This plate closes the body of a 37 kg soccer robot and carries its computer and tower. Positions are x/y in mm from the centre, front −y.

- Spacers below, M6: ±151.5/−170.6, ±197.9/−77.3, ±88.7/194.4
- Guide rods below, M5: ±48/−108
- Threaded feet above, M4: ±208.2/−99.4, ±190.2/−130.6, ±18/230
- Guard feet above, M5: ±213.5/−10; a hand hold lies flat underneath there
- Threaded rails below, M4: 0/−220.5, ±90/−220.5, ±161.8/−185.8, ±159.9/75, ±109.9/161.6
- Hand holds below, M4: ±187.2/31.0, ±210.7/−37.1; each lifts half the robot, doubled by jerks
- Computer tray above, without threads, M4: ±138/70, ±138/−50
- Grommets, 26 mm: ±170/−84, 0/192
- Clear for a swinging leg: x ±32, y −150 to −98
- A 196 x 150 mm lid at 0/87 lifts out; hands reach boards ahead of it
- Bumpers limit it to 255 mm at −30° and 210°, 253 mm at 90°, 198 mm at 30° and 150°
- Yearly need: six

Lifting sets the strength. Each hand hold pulls with 37 kg x 9.81 / 2 x 2 = 363 N. If the nearest spacer, about 75 mm away, takes it all, an 80 mm strip of 5 mm plate sees about 82 MPa. 6061 yields at 275 MPa.

The guard feet settle the thickness too. Their screws come from below, where the hand hold must lie flat, so the heads are countersunk. An M5 countersink is 2.9 mm deep and leaves 2.1 mm of plate under it.

A large opening, 204 x 236 mm, passes the lid with 4 mm to spare at each side and runs forward to the boards. The tray covers most of it in use. A second opening, 66 x 58 mm, clears the leg.

The tray's four holes are tapped. All other screw holes are plain, since their neighbours have threads. Laser cutting makes outline and openings in one setting.

The part in CadQuery (millimetres):

```python
"""Deck."""

from math import cos, radians, sin
import cadquery as cq

CLEAR = {3: 3.4, 4: 4.5, 5: 5.5, 6: 6.6}  # ISO 273 medium
DECK_T = 5
WHEEL_ANGLES, SIDE_ANGLE = (-30, 210, 90), 30
FRONT, CORNER, SIDE = 230, 243, 186  # from the centre to the outer faces of the skirts
DECK_CORNER, DECK_SIDE, DECK_END = 246, 196, 48
SIDE_POST_M = 174
CORNER_SPACERS, REAR_SPACER_S = ((216.5, -72), (210, 32)), 124
RAIL_SCREW_S = (-15, 85)
SERVICE_X = 102
SERVICE_Y = (-70, 166)
RIB_W = 16
RIB_SCREW_T = -80
BEAM = 15
BEAM_HOLES = (-90, 0, 90)
GROMMET_HOLE = 26
DECK_WAYS = ((170, -84), (-170, -84), (0, 192))
SKIRT_T = 2
PANEL_END = 33
RETURN_ANGLE = 38
HOLD_SCREW = (-15.5, 36)
KICK_Y = -129
LEG_BUFFER = (62, 12, 10)
GUIDE_X = 48
GUIDE_Y = -108
COMPUTER_Y = 10
CRADLE_SCREW = (138, 60)
FOOT_SCREW = (230, 18)
GUARD_X = 213.5
GUARD_Y = -10


def turned(angle, x, y):
    return x * cos(radians(angle)) - y * sin(radians(angle)), x * sin(radians(angle)) + y * cos(radians(angle))


def meet(angle_a, a, angle_b, b):
    """Where two lines in plan cross; each is given by the angle of its normal and its distance from the centre."""
    p, q = radians(angle_a), radians(angle_b)
    return (a * sin(q) - b * sin(p)) / sin(q - p), (b * cos(p) - a * cos(q)) / sin(q - p)


def pair(*points):
    """The points at +x, then their images at -x."""
    return [*points, *((-x, y) for x, y in points)]


RIGHT, REAR = WHEEL_ANGLES[0], WHEEL_ANGLES[2]
FLANK_ANGLE = RIGHT + RETURN_ANGLE  # the corner panel's rear flange
FLANK = turned(-RETURN_ANGLE, CORNER, PANEL_END)[0]
SPACER_XY = pair(*(turned(RIGHT, *p) for p in CORNER_SPACERS), turned(SIDE_ANGLE, SIDE_POST_M, REAR_SPACER_S))
RIB_SCREW = turned(RIGHT, CORNER - SKIRT_T - RIB_W / 2, RIB_SCREW_T)
EDGE_SCREWS = pair(RIB_SCREW, *(turned(SIDE_ANGLE, SIDE - SKIRT_T - RIB_W / 2, s) for s in RAIL_SCREW_S))
BEAM_SCREWS = [(x, SKIRT_T - FRONT + BEAM / 2) for x in BEAM_HOLES]
HOLD_KINK, HOLD_XY = (SIDE_ANGLE - FLANK_ANGLE) / 2, meet(FLANK_ANGLE, FLANK, SIDE_ANGLE, SIDE)  # abreast of the centre of mass
HOLD_OFFSETS = [turned(FLANK_ANGLE + HOLD_KINK, HOLD_SCREW[0], i * HOLD_SCREW[1]) for i in (-1, 1)]
HOLD_HOLES = pair(*((HOLD_XY[0] + x, HOLD_XY[1] + y) for x, y in HOLD_OFFSETS))
GUIDE_XY = [(GUIDE_X, GUIDE_Y), (-GUIDE_X, GUIDE_Y)]
CRADLE_HOLES = [(i * CRADLE_SCREW[0], COMPUTER_Y + j * CRADLE_SCREW[1]) for i in (-1, 1) for j in (-1, 1)]
FOOT_HOLES = [turned(a, FOOT_SCREW[0], i * FOOT_SCREW[1]) for a in WHEEL_ANGLES for i in (-1, 1)]
GUARD_XY = [(GUARD_X, GUARD_Y), (-GUARD_X, GUARD_Y)]


def opening(y, width, height, radius):
    """A cutter for a rounded rectangular opening, centred at x = 0."""
    return cq.Workplane("XY").center(0, y).rect(width, height).extrude(DECK_T).edges("|Z").fillet(radius)


# the outline's corners at +x: x, y, radius
tip = turned(RIGHT, DECK_CORNER, DECK_END)
half = [
    (*meet(-90, FRONT, RIGHT, DECK_CORNER), 5),
    (*tip, 2),
    (*meet(0, GUARD_X + 11, SIDE_ANGLE, DECK_SIDE), 10),
    (*meet(SIDE_ANGLE, DECK_SIDE, REAR, DECK_CORNER), 8),
]
outline = [(x, y) for x, y, _ in half] + [(-x, y) for x, y, _ in reversed(half)]

deck = cq.Workplane("XY").polyline(outline).close().extrude(DECK_T)
for x, y, radius in half:
    corners = cq.selectors.NearestToPointSelector((x, y, DECK_T / 2)) + cq.selectors.NearestToPointSelector((-x, y, DECK_T / 2))
    deck = deck.edges(corners).fillet(radius)

# the raised leg swings here
deck = deck.cut(opening(KICK_Y + 5, LEG_BUFFER[0] + 4, 58, 3))
# under the computer's tray; the kicker box's lid comes out through it
deck = deck.cut(opening(sum(SERVICE_Y) / 2, 2 * SERVICE_X, SERVICE_Y[1] - SERVICE_Y[0], 8))

deck = (
    deck.faces(">Z").workplane(origin=(0, 0, 0))
    .pushPoints(SPACER_XY).hole(CLEAR[6])
    .pushPoints(DECK_WAYS).hole(GROMMET_HOLE)
    .pushPoints(GUIDE_XY).hole(CLEAR[5])
    .pushPoints(BEAM_SCREWS + EDGE_SCREWS + FOOT_HOLES + HOLD_HOLES).hole(CLEAR[4])
    .pushPoints(CRADLE_HOLES).hole(4)
)

# countersunk from below, where the workplane's y axis points to -y
result = (
    deck.faces("<Z").workplane(origin=(0, 0, 0))
    .pushPoints([(x, -y) for x, y in GUARD_XY])
    .cskHole(CLEAR[5], 2.24 * 5, 90)  # ISO 10642
)
```
